- Closes the tail of a charging handle: tightened by hand, it squeezes a rubber bush onto the lead.
- Datum: the handle's round end face, 44 mm across; z runs out along the lead, mm.
- Thread to fit: M38 x 1.5, male, z = 0 to 12.
- Bush: 22 across up to z = 23.8, then tapering to 17.5 at z = 26; a tube 26 across holds it up to z = 19.
- Lead: 15 across, bends sideways in use.
- Wet hands, drops on concrete, -25 to +50 °C.
- 30,000 a year.

Wet hands have to turn it, so the outside comes first. The nut is 47 mm across at the handle and 37 at the far end, 32 long. Six shallow flutes, 2.6 deep at the wide end, give the fingers hold and fade out along the length. They leave about 1.5 mm over the thread at the thinnest, and PA6-GF30 is strong enough to allow that.

The thread is 13 long, one more than its mate, so the nut seats on the handle's face and not on the thread's end. Further in, a cone from 23 to 17 mm presses the bush inwards. A 17 mm hole clears the lead by 1 mm all round. Beyond it the mouth opens to 24 and then 25 mm, which gives the lead room to bend. A hard bend can still press the jacket on the hole's own edge, at z = 26, and a square edge could wear into it, so this one has a 1 mm radius.

A ring-shaped hollow round the cone keeps the walls even. The threaded core has to unscrew from the tool, past the thread's crests, which stand at 36.4 mm. A hollow that started at the thread's full 38 mm would catch the core's end by 0.8 mm all round, so it starts at 36 mm at z = 13 and narrows from there.

The part in build123d (millimetres):

```python
"""Tail nut."""

from build123d import *

CUT = Mode.SUBTRACT
WALL = 3
LEAD_D = 15
NUT_D, NUT_END_D, NUT_LENGTH, NUT_MOUTH, NUT_FLUTES, FLUTE_R = 47, 37, 32, 24, 6, 50
THREAD_D = 38
THREAD_LENGTH = 13
HOLLOW_D = 36  # less than the thread's crests, 36.4, so that the core unscrews
NUT_SHELF = 26
BUSH_D = 22


def turned(*profile):
    """A round body from (diameter, z) corners."""
    with BuildPart() as body:
        with BuildSketch(Plane.XZ):
            Polygon(*[(d / 2, z) for d, z in profile], align=None)
        revolve(axis=Axis.Z)
    return body.part


with BuildPart() as nut:
    with BuildSketch(Plane.XZ) as side:
        with BuildLine():
            flank = SagittaArc((NUT_D / 2, 0), (NUT_END_D / 2, NUT_LENGTH), -0.5)
            Polyline(flank @ 1, (0, NUT_LENGTH), (0, 0), flank @ 0)
        make_face()
        fillet(side.vertices().group_by(Axis.Y)[-1].sort_by(Axis.X)[-1], 4.5)
    revolve(axis=Axis.Z)
    with PolarLocations(NUT_D / 2, NUT_FLUTES), Locations(Pos(-2.6, 0) * Rot(0, -1.5, 0) * Pos(FLUTE_R, 0)):
        Cylinder(FLUTE_R, 2 * NUT_LENGTH, mode=CUT)
    add(turned((0, 0), (THREAD_D, 0), (THREAD_D, THREAD_LENGTH), (HOLLOW_D, THREAD_LENGTH), (NUT_END_D - 4.5, NUT_LENGTH - WALL), (NUT_MOUTH + 4.5, NUT_LENGTH - WALL), (BUSH_D + 5, NUT_SHELF - 4.5), (BUSH_D + 1, NUT_SHELF - 4.5),
               (LEAD_D + 2, NUT_SHELF - 1.5), (LEAD_D + 2, NUT_SHELF), (NUT_MOUTH, NUT_SHELF), (NUT_MOUTH + 1, NUT_LENGTH), (0, NUT_LENGTH)), mode=CUT)
    fillet(nut.edges().sort_by_distance((0, LEAD_D / 2 + 1, NUT_SHELF))[0], 1)  # where a hard bend presses the jacket

result = nut.part
```
